Link between the elbow and wrist of a rover's sampling arm. The two joint axes are parallel and 326 mm apart.

- At each end sits a plug, 21.7 mm in diameter and 12 mm long. Its shoulder is 44 mm from the joint's axis and 25 mm across.
- A 3 mm pin, parallel to the joint axes, crosses each plug 6 mm from its shoulder.
- One 3 mm cable enters near the elbow and leaves near the wrist, on the same side, through grommets made for 7 mm holes.
- The elbow drive gives 8 N m at its peak. Every gram here loads elbow and shoulder.
- Indoors, dry, handled by visitors.
- One needed.

Weight this far out costs torque at two joints, so the link is a thin tube. The shoulders set 25 mm outside, and a 22 mm bore takes the plugs with 0.3 mm for adhesive. Sawn from drawn 6061-T6 to 238 mm, it weighs about 71 g.

At the elbow's peak the stress is 8 N m / 614 mm³ = 13 MPa, so a plain tube has plenty in hand.

The cable holes are 7 mm wide, through one wall only, 24 mm from each end. Their edges stay 8 mm clear of the plugs, so the cable can turn in. They face along the joint axes. The arm bends square to those axes, so the holes lie where bending stress is nearly zero.

The two pin holes are reamed in one jig, since they keep elbow and wrist parallel.

CAD program (CadQuery, mm):

```python
"""Forearm. z = 0 is its elbow end, 44 mm from the elbow's axis; z runs toward the wrist, and the joint axes lie along y."""

import cadquery as cq

THIGH_PIN_D = 3
GROMMET_D = 7
FOREARM_L = 326
LUG_END = 38
ARM_D, ARM_BORE, ARM_STEM_L, ARM_COLLAR, ARM_PLUG, ARM_CABLE_AT, ARM_CABLE_WAY = 25, 22, 4, 2, 12, 24, GROMMET_D
ARM_TUBE_AT = LUG_END + ARM_STEM_L + ARM_COLLAR

centres = FOREARM_L

length = centres - 2 * ARM_TUBE_AT
tube = cq.Workplane("XY").circle(ARM_D / 2).circle(ARM_BORE / 2).extrude(length)

# cable ways, through the +y wall only
cable_ways = (
    cq.Workplane("XZ")
    .pushPoints([(0, ARM_CABLE_AT), (0, length - ARM_CABLE_AT)])
    .circle(ARM_CABLE_WAY / 2)
    .extrude(-ARM_D)
)

# pin holes, through both walls
pin_holes = (
    cq.Workplane("XZ")
    .pushPoints([(0, ARM_PLUG / 2), (0, length - ARM_PLUG / 2)])
    .circle(THIGH_PIN_D / 2)
    .extrude(ARM_D, both=True)
)

result = tube.cut(cable_ways).cut(pin_holes)
```
